Beside a dummy lens on a small drone's nose sits a dark, glossy pane. It is trim, with nothing behind it, but it is the foremost point of the body and gets knocked in handling.

What it has to meet:
- A seat 0.4 mm deep in an ABS bezel. Its mouth lies 0.04 mm outside the outline with these corners (x, y, radius) from the seat's centre, in mm: (-3.1, -2.5, 1.6), (3.1, -3.6, 1.0), (3.1, 3.9, 1.4), (-3.1, 2.7, 1.8).
- The seat's walls slope by 17° and are narrower at the floor.
- It should stand visibly proud of the bezel, without a sharp edge.
- Outdoor use; no cracks from light knocks.
- 100,000 a year are needed.

Gloss and knocks together point to polycarbonate, moulded in a polished tool so that no finishing follows. The outline comes from the seat; what I choose is the section.

The pane is 1.0 mm thick, so 0.6 mm stands above the bezel. It is widest at 0.4 mm from its back, level with the mouth of the seat. Below that line the edge draws in by 0.13 mm, which follows the seat's slope and leaves 0.04 mm at the mouth and 0.05 mm at the floor, all round, for glue. Above it the edge draws in by 0.15 mm, which is a slope of only 14°. That slope alone would leave the front rim a sharp corner, of 104°, and miss the brief, so the rim has a radius of 0.3 mm all round. It takes up the top 0.23 mm of the edge; the other 0.37 mm above the bezel keeps its slope. Both slopes also release the pane from the two halves of a straight-pull mould.

The part in CadQuery (millimetres):

```python
"""Left pod pane."""

import math
import cadquery as cq

THIN = 1.0  # thickness of the pane
PANE = [(-3.1, -2.5, 1.6), (3.1, -3.6, 1), (3.1, 3.9, 1.4), (-3.1, 2.7, 1.8)]
SEAT = 0.4  # depth of the seats for lenses and panes
PANE_RIM_R = 0.3  # rounds the front rim, which hands touch


def outline(corners):
    """A closed sketch through anticlockwise corners (x, y, radius)."""
    points = [(x, y) for x, y, _ in corners]
    sketch = cq.Sketch().polygon(points + points[:1])
    for x, y, r in corners:
        corner = cq.selectors.NearestToPointSelector((x, y, 0))
        sketch = sketch.reset().vertices(corner).fillet(r)
    return sketch.reset()


def make_left_pod_pane():
    widest = cq.Workplane("XY", origin=(0, 0, SEAT)).placeSketch(outline(PANE))
    back = widest.extrude(-SEAT, combine=False, taper=math.degrees(math.atan2(0.13, SEAT)))
    front = widest.extrude(THIN - SEAT, combine=False, taper=math.degrees(math.atan2(0.15, THIN - SEAT)))
    return back.union(front).faces(">Z").edges().fillet(PANE_RIM_R)


result = make_left_pod_pane()
```
